This floor of a bench-top chiller (29 kg when full) carries the machinery and joins the cabinet's panels at the foot. Datum: centre of the underside; x forward, y right seen from the front, mm.

- Panels: inside 398 × 233, corner radius 21. M4, 11.5 up: sides x −168, 100; doors x −120, 60; rear y ±70.
- Grille, M4 from below: (187,±40).
- Feet, M5: x −174 and 160, y ±92.
- Compressor, 7.5 kg, M6 studs: radius 68 round (−5,55), at 30°, 150°, 270°.
- Pump, M4: x −75 and −35, y −90 and −2.
- Condenser, M4 from below: x 132 and 172, y ±70.
- Capacitor, M8: (−168,35).
- Capillary ties, 4.8 holes: radius 30 round (70,−55), at 90°, 210°, 330°.
- Drain flange, 22 wide, inside the left wall at x 2: sinks to 17 up when its door drops.
- Dew drips on it.
- 2,000 a year, no dedicated tool.

The machinery stands on this sheet, and the panels on all four sides need something to fix to at its edges. One tray does both. I cut it by laser from 1.5 mm galvanised steel and fold it on the brake, which needs no dedicated tool. The zinc bears the dew without paint.

Flanges rise on all four sides to 21 mm. They stiffen the floor between the feet and take the panel fixings at 11.5 mm, clear of the bend, which ends 3 mm up. They stop short of the corners, and the floor is rounded to 18 mm there, so the panels' round corners pass freely.

A 1.5 mm sheet holds only two turns of an M4 thread. The holes for pump, doors, rear panel and grille are therefore 5.4 mm, for pressed-in nuts, and those for the feet 6.4 mm.

The left flange has a notch 30 mm wide that leaves it 15 mm high. The drain's flange comes down to 17 mm with its door, so it clears by 2 mm.

The model, in FreeCAD:

```python
"""Base."""

import math

import FreeCAD as App
import Part
from FreeCAD import Vector

LENGTH, WIDTH, CORNER, BOTTOM = 400, 235, 22, 24
SKIN = 1
PLATE = 1.5
HALF_L, HALF_W = LENGTH / 2, WIDTH / 2
DOOR_X = -30
DOOR_SCREWS = 180
BASE_Z = BOTTOM + SKIN  # underside of the tray
FLANGE = 21
END_SCREW_Y, LOW_SCREW_Z = 70, 36.5
STUD_X, BASE_STUD_X, GRILLE_SCREW_X, GRILLE_SCREW_Y = 168, 100, 187, 40
FEET = [(x, y) for x in (-174, 160) for y in (-92, 92)]
DRAIN_X = 2
NOZZLE_X = -104
NOZZLE_Y = 46
TANK_X = 5
PUMP_HOLES = [(x, y) for x in (29, 69) for y in (-44, 44)]
COIL_LEAD = 35
LOOP_R = 30
LOOP_Y = -55
TIE_HOLE = 4.8
CONDENSER_X, CONDENSER_W = 158, 160
COMPRESSOR_X = -5
COMPRESSOR_Y = 55
MOUNT_R = 68
DRIER_X = TANK_X + COIL_LEAD + 2 * LOOP_R
CAPACITOR_AT = (-168, 35)
X, Y, Z = Vector(1, 0, 0), Vector(0, 1, 0), Vector(0, 0, 1)


def around(x, y, radius, angles):
    """Points on a circle about (x, y)"""
    return [(x + radius * math.cos(math.radians(a)), y + radius * math.sin(math.radians(a))) for a in angles]


MOUNTS = around(COMPRESSOR_X, COMPRESSOR_Y, MOUNT_R, (30, 150, 270))
TIES = around(DRIER_X - LOOP_R, LOOP_Y, LOOP_R, (90, 210, 330))

# Heights in the flanges are taken from the underside of the tray
FLANGE_SCREW_Z = LOW_SCREW_Z - BASE_Z
END_PLATE_SCREWS = [(CONDENSER_X + x, s * (CONDENSER_W / 2 - 10)) for s in (-1, 1) for x in (-26, 14)]

# Frame screws: toothed washers lock them, and cut through the paint to earth the panels
DOOR_CLINCHES = [(DOOR_X + k * DOOR_SCREWS / 2, s * HALF_W, FLANGE_SCREW_Z) for s in (-1, 1) for k in (-1, 1)]
REAR_CLINCHES = [(-HALF_L, k * END_SCREW_Y, FLANGE_SCREW_Z) for k in (-1, 1)]
PUMP_CLINCHES = [(NOZZLE_X + x, -NOZZLE_Y + y) for x, y in PUMP_HOLES]
GRILLE_BOLTS = [(GRILLE_SCREW_X, k * GRILLE_SCREW_Y) for k in (-1, 1)]  # for a flat spanner
STUDS = [(x, s * HALF_W, FLANGE_SCREW_Z) for s in (-1, 1) for x in (-STUD_X, BASE_STUD_X)]


def folded(half, left, right, length, t):
    """A sheet bent up at x = -half and x = half, centred along y. The inside radius is one thickness."""
    points = [(-half, left), (-half, 0), (half, 0), (half, right),
              (half - t, right), (half - t, t), (t - half, t), (t - half, left), (-half, left)]
    section = Part.Face(Part.makePolygon([Vector(x, -length / 2, z) for x, z in points]))
    sheet = section.extrude(Vector(0, length, 0))
    for z, radius in ((0, 2 * t), (t, t)):
        bends = [e for e in sheet.Edges
                 if abs(e.CenterOfMass.y) < 0.01 and abs(e.CenterOfMass.z - z) < 0.01]
        sheet = sheet.makeFillet(radius, bends)
    return sheet


def holes(d, places, axis=Z):
    return [Part.makeCylinder(d / 2, 12, Vector(*at) - axis * 6, axis) for at in places]


def tray(side, rear, front):
    """A floor that fills the cabinet, with flanges that end at these heights"""
    x, y = HALF_L - SKIN, HALF_W - SKIN
    floor_x, floor_y = x - 2 * PLATE, y - 2 * PLATE
    floor = Part.makeBox(2 * floor_x, 2 * floor_y, PLATE, Vector(-floor_x, -floor_y, 0))
    corners = [e for e in floor.Edges if abs(e.CenterOfMass.z - PLATE / 2) < 0.01]
    floor = floor.makeFillet(CORNER - 4, corners)
    sides = folded(y, side, side, 2 * (HALF_L - CORNER - 2), PLATE).rotated(Vector(0, 0, 0), Z, 90)
    ends = folded(x, rear, front, 2 * (HALF_W - CORNER - 2), PLATE)
    return floor.multiFuse([sides, ends]).removeSplitter()


base = tray(FLANGE, FLANGE, FLANGE)
window = Part.makeBox(30, 6, 12, Vector(DRAIN_X - 15, -HALF_W - 3, FLANGE - 6))  # lets the drain drop with its door
base = base.cut([
    window,
    *holes(TIE_HOLE, TIES),
    *holes(4.5, END_PLATE_SCREWS),
    *holes(5.4, DOOR_CLINCHES, Y),
    *holes(5.4, REAR_CLINCHES, X),
    *holes(5.4, PUMP_CLINCHES + GRILLE_BOLTS),
    *holes(4.8, STUDS, Y),
    *holes(6.4, FEET),
    *holes(6, MOUNTS),
    *holes(8.5, [CAPACITOR_AT]),
])

result = base
Part.show(result)
```
